A tool column hangs in a fork and tilts on a cross bolt, and two opposed M8 jack screws set its pitch. This part holds one jack screw.

- Datum: the tilt axis, on the column's middle.
- Fork cheeks: two 8 mm plates, 62 mm apart, with their edges 33 mm from the middle; permanent joint.
- Column's top: a 60 mm square post between the cheeks. The screw bears on its face, 30 mm from the middle.
- Screw: M8 x 20, 36 mm above the tilt axis, locked by a nut on the outside.
- Load: a 100 N shove on the carried module's foot, 1,390 mm below the tilt axis.
- One on each side of the fork, 120 a year.

The lever is harsh: 100 × 1,390 / 36 = 3.9 kN on one small screw. The part is a beam between the cheeks, loaded in its middle.

The screw pushes it off the cheeks' edges, so only the welds at its ends hold it, 70 mm apart. Over 70 mm that makes 68 N m. A plate 40 mm high and 8 mm thick, less the 8 mm hole, has 341 mm³ and sees 198 MPa. That is too near yield for mild steel, so it is S355, which yields at 355 MPa, 1.8 times the stress.

It is 70 mm wide and lies on the cheeks' edges. Each edge is half covered, and the other 4 mm carries the weld.

The blank is laser-cut, and the hole is threaded M8 through the full 8 mm. Its inner face stands 3 mm off the post, which leaves the post room to tilt both ways.

CAD program (build123d, mm):

```python
"""Jack plate. The origin is on the screw's axis, 36 mm above the tilt axis; y is up. z = 0 is the inner face, 33 mm from the column's middle, and z points outward."""

from build123d import *

JOINT_T = 8
JOINT_W = 60
JACK_PLATE_H = 40
JOINT_SHIM = (56, 30, 1)  # length, width and thickness of the shim slid in on each side of the post once it is between the cheeks; thinner ones suit a wide post
JOINT_GAP = JOINT_W + 2 * JOINT_SHIM[2]


def holes(d, *spots):
    with Locations(*spots):
        Circle(d / 2, mode=Mode.SUBTRACT)


with BuildPart() as plate:
    with BuildSketch():
        RectangleRounded(JOINT_GAP + JOINT_T, JACK_PLATE_H, 3)
        holes(8, (0, 0))
    extrude(amount=JOINT_T)

result = plate.part
```
